Two plastic guide strips, 8 mm thick and 34 mm high, run from front to back through a plasma cell, and each end needs a holder on an aluminium cross rail. The rail's face is 38 mm wide with a slot along its middle, which takes a nut with two M6 threads 38 mm apart. The strip stands square to the rail's length, and its M6 screw sits 37 mm off the rail's face. Each strip must shift at least 10 mm either way along the rail, to set the width between the two. Allow for a hand that pushes the strip's end sideways with 100 N, and for some ozone in the air. The cell has four such ends, 240 a year.

An angle does this: one leg lies along the rail, the other stands out beside the strip. I laser-cut it from 3 mm stainless 304, which needs no coating against ozone, and bend it once with a 4 mm inner radius.

The long leg, 115 mm, has a slot 6.6 mm wide and 70 mm long. Its screws sit 38 mm apart, so 63.4 - 38 = 25.4 mm of shift is left, or 12.7 mm either way. The short leg is 48 mm high, with a 6.6 mm hole at 37 mm. At 30 mm wide, the stay keeps within the rail's face. A push of 100 N bends the short leg at its root: 100 x 34 / (30 x 3² / 6) = 76 MPa. The long leg carries this bending on to its first screw, and there the slot leaves only 30 - 6.6 = 23.4 mm of width: 100 x 35.5 / (23.4 x 3² / 6) = 101 MPa. That is the highest stress, and about half the steel's yield of about 200 MPa.

CAD program (FreeCAD, mm):

```python
"""Strip stay."""

from math import sqrt

import FreeCAD as App
import Part
from FreeCAD import Vector

CLEARANCE = {3: 3.4, 4: 4.5, 5: 5.5, 6: 6.6, 8: 9}
STAY_LEGS, STAY_W, STAY_T, STAY_HOLE, STAY_SLOT = (115, 48), 30, 3, 37, (60, 70)
BEND = 4  # inner radius


def strip(t, legs, radius, z):
    """The section of bent sheet: the legs run along its outer face; radius is the inner radius."""
    length, height = legs
    c = t + radius  # centre of the bend, and its outer radius
    outer = c - c / sqrt(2)
    inner = c - radius / sqrt(2)
    edges = [
        Part.LineSegment(Vector(0, height, z), Vector(0, c, z)),
        Part.Arc(Vector(0, c, z), Vector(outer, outer, z), Vector(c, 0, z)),
        Part.LineSegment(Vector(c, 0, z), Vector(length, 0, z)),
        Part.LineSegment(Vector(length, 0, z), Vector(length, t, z)),
        Part.LineSegment(Vector(length, t, z), Vector(c, t, z)),
        Part.Arc(Vector(c, t, z), Vector(inner, inner, z), Vector(t, c, z)),
        Part.LineSegment(Vector(t, c, z), Vector(t, height, z)),
        Part.LineSegment(Vector(t, height, z), Vector(0, height, z)),
    ]
    return Part.Face(Part.Wire([edge.toShape() for edge in edges]))


def slot(x, length, width, depth):
    """A slot along x, from the face at y = 0; length is between the end centres."""
    r = width / 2
    x1, x2 = x - length / 2, x + length / 2
    edges = [
        Part.LineSegment(Vector(x1, 0, -r), Vector(x2, 0, -r)),
        Part.Arc(Vector(x2, 0, -r), Vector(x2 + r, 0, 0), Vector(x2, 0, r)),
        Part.LineSegment(Vector(x2, 0, r), Vector(x1, 0, r)),
        Part.Arc(Vector(x1, 0, r), Vector(x1 - r, 0, 0), Vector(x1, 0, -r)),
    ]
    face = Part.Face(Part.Wire([edge.toShape() for edge in edges]))
    return face.extrude(Vector(0, depth, 0))


stay = strip(STAY_T, STAY_LEGS, BEND, -STAY_W / 2).extrude(Vector(0, 0, STAY_W))
stay = stay.cut(slot(STAY_SLOT[0], STAY_SLOT[1] - CLEARANCE[6], CLEARANCE[6], STAY_T))  # sets the width between the strips
stay = stay.cut(Part.makeCylinder(CLEARANCE[6] / 2, STAY_T, Vector(0, STAY_HOLE, 0), Vector(1, 0, 0)))

result = stay
Part.show(result)
```
